A jumping robot 12 mm across needs a support that holds the centre of its soft membrane above the bench and takes the push when the membrane snaps flat. Measured from the bench, the face that carries the membrane lies at 3.95 mm and takes an adhesive dot 1.6 mm across; the membrane drapes over the edge of that face, and only its middle 2 mm may be held. A rim with a 10 mm bore sinks round the support until its lowest point is 1.2 mm above the bench.

The push peaks at 0.26 N, straight down. The robot's centre of mass is 4 mm up, and it must not tip on a 15 degree slope. The ends that touch the bench get a 0.05 mm rubber coat, soles included. The support should weigh under 5 mg and be see-through; 20 are needed a year.

Three legs stand without rocking, and clear printed resin suits 20 pieces of this size. The pad is 1.7 mm across and 0.15 mm thick. Its 0.05 mm edge radius lets the membrane drape and leaves exactly the 1.6 mm flat for the adhesive.

The feet stand on a 4.9 mm circle. With their coat they tip at about 19 degrees, and they stay well inside the 10 mm bore.

The legs are straight and cross in a 0.55 mm knuckle below the pad, so they meet the pad at three places off its centre. Each carries 0.087 N. At the knuckle's edge the lever is 2.25 mm and the leg 0.42 mm thick, which gives 27 MPa against the resin's 45. Hence the taper from 0.35 to 0.45 mm.

Below the knee each leg turns upright as a 0.3 mm shank, which the coat brings to 0.4 mm. A small shoulder shows how far to dip. Printed pad down, the legs need no supports.

The model, in CadQuery:

```python
"""Tripod. The hub pad, on three straight legs that cross under it like a camp stool's."""

import math
import cadquery as cq

HUB_D = 1.7
HUB_T = 0.15
HUB_EDGE = 0.05  # radius that the dome drapes over
HUB_Z = 3.8  # its underside, above the soles
LEGS = 3
LEG_TOP_D, LEG_KNEE_D = 0.45, 0.35  # thickest where the push bends them most: 3 MPa in a jump, 27 at the drive's peak (the resin bears 45)
KNUCKLE_D = 0.55  # where the legs cross
LEG_SLOPE = 46  # from upright
FOOT_CIRCLE = 4.9  # standing, it tips at 19 degrees
FOOT_D = 0.4
KNEE_Z = 1
CUFF = 0.3  # how far a foot runs on up its leg
COAT_T = 0.05  # a foot is a dipped coat on the leg's shank, sole included
SHANK_D = FOOT_D - 2 * COAT_T
KNEE = cq.Vector(FOOT_CIRCLE / 2, 0, KNEE_Z)
UP_LEG = cq.Vector(-math.sin(math.radians(LEG_SLOPE)), 0, math.cos(math.radians(LEG_SLOPE)))
LEG_LENGTH = (HUB_Z - KNEE_Z) / math.cos(math.radians(LEG_SLOPE))
CROSSING_Z = KNEE_Z + FOOT_CIRCLE / 2 / math.tan(math.radians(LEG_SLOPE))


def shin(d, bottom):
    """A round bar that stands upright to the knee, and goes on up the leg for the length of the cuff."""
    end = KNEE + UP_LEG * CUFF
    path = cq.Workplane("XZ").polyline([(KNEE.x, bottom), (KNEE.x, KNEE.z), (end.x, end.z)])
    return cq.Workplane("XY", origin=(KNEE.x, 0, bottom)).circle(d / 2).sweep(path, transition="right")


shank = shin(SHANK_D, COAT_T)
above_hub_z = cq.Workplane("XY", origin=(0, 0, HUB_Z)).box(
    FOOT_CIRCLE, FOOT_CIRCLE, HUB_D, centered=(True, True, False)
)
leg = (
    cq.Workplane(obj=cq.Solid.makeCone(LEG_KNEE_D / 2, LEG_TOP_D / 2, LEG_LENGTH, KNEE + UP_LEG * CUFF, UP_LEG))
    .cut(above_hub_z)
    .union(shank)
)
tripod = (
    cq.Workplane("XY", origin=(0, 0, HUB_Z))
    .circle(HUB_D / 2)
    .extrude(HUB_T)
    .faces(">Z")
    .edges()
    .fillet(HUB_EDGE)
    .union(cq.Workplane("XY", origin=(0, 0, CROSSING_Z)).sphere(KNUCKLE_D / 2))
)
for k in range(LEGS):
    tripod = tripod.union(leg.rotate((0, 0, 0), (0, 0, 1), 360 * k / LEGS))

result = tripod
```
